A toy's slow shaft drives one output when it turns forward and another in reverse. Each output needs a coupling half that drives one way and clicks over the other way.

Interfaces, in mm along the shaft:
- shaft: 5 mm square steel, on which the half must slide freely
- outputs: two PA6 faces 15.5 apart, looking at each other, each with three ramp teeth 1.3 high between radii of 3.7 and 5.4; one side of each tooth is upright
- one spring between the two halves, 10.6 outside, 0.6 wire, pressing with about 1.3 N

Loads: up to 1 N m when the drive's slip clutch lets go; 17 rpm.

The same piece should serve at both ends, and the two must never jam against each other when they lift. Two a toy, 600,000 a year.

It slides on steel and clicks over PA6, so acetal is the natural choice, and moulding forms the teeth.

The teeth copy those of the outputs: three ramps 1.3 high, which turned over are their own mate. One side is upright and drives; the other slopes at about 26 degrees and lifts the sleeve against the light spring. At 1 N m each tooth carries 73 N on 2.2 mm², about 33 MPa.

The hole is 5.2 square, so 0.2 of play lets it slide. Its length matters more than the flange's: 5.1 mm of square keeps the pressure on the flats around 30 MPa and the sleeve from tilting. Two sleeves then leave 2.7 between their backs. Even if both lift by 1.3 at once, 0.1 remains.

Behind an 11 mm flange, 1.5 thick, a 9.2 spigot centres the spring, which is 9.4 inside.

CAD program (CadQuery, mm):

```python
"""Ramp sleeve. Slides on the slow shaft's square, with 30 MPa on its flanks when the clutch slips. Its teeth stand on z = 0."""

import cadquery as cq

SLOW_SQ = 5
RAMP_R, RAMP_H, SLEEVE_T, SLEEVE_L, SLEEVE_SQ = (3.7, 5.5), 1.3, 1.5, 5.1, SLOW_SQ + 0.2  # the one-way couplings
COIL_OUTER, COIL_WIRE = 10.6, 0.6


def mouth(d, size=0.3):
    """The lead-in of a hole that runs down from z = 0."""
    depth = size + 0.1
    return cq.Workplane(obj=cq.Solid.makeCone(d / 2 + size - depth, d / 2 + size, depth, pnt=cq.Vector(0, 0, -depth)))


def ramps():
    """Three ramp teeth on z = 0. Turned over, they are their own mate."""
    tooth = (
        cq.Workplane("YZ", origin=(RAMP_R[0], 0, 0))
        .polyline([(0.03, 0), (3.6, 0), (0.9, RAMP_H), (0.03, RAMP_H)])
        .close()
        .extrude(RAMP_R[1])
        .intersect(cq.Workplane("XY").circle(RAMP_R[1] - 0.1).extrude(RAMP_H))
    )
    return [tooth.rotate((0, 0, 0), (0, 0, 1), a) for a in (0, 120, 240)]


sleeve = (
    cq.Workplane("XY", origin=(0, 0, -SLEEVE_L))
    .circle((COIL_OUTER - 2 * COIL_WIRE - 0.2) / 2)
    .extrude(SLEEVE_L)
    .faces("<Z")
    .edges()
    .chamfer(0.2)
    .union(cq.Workplane("XY", origin=(0, 0, -SLEEVE_T)).circle(RAMP_R[1]).extrude(SLEEVE_T))
)
for ramp in ramps():
    sleeve = sleeve.union(ramp)

bore = (
    cq.Workplane("XY", origin=(0, 0, -SLEEVE_L))
    .rect(SLEEVE_SQ, SLEEVE_SQ)
    .extrude(SLEEVE_L)
    .edges("|Z")
    .fillet(0.2)
)
sleeve = sleeve.cut(bore).cut(mouth(SLEEVE_SQ))

result = sleeve
```
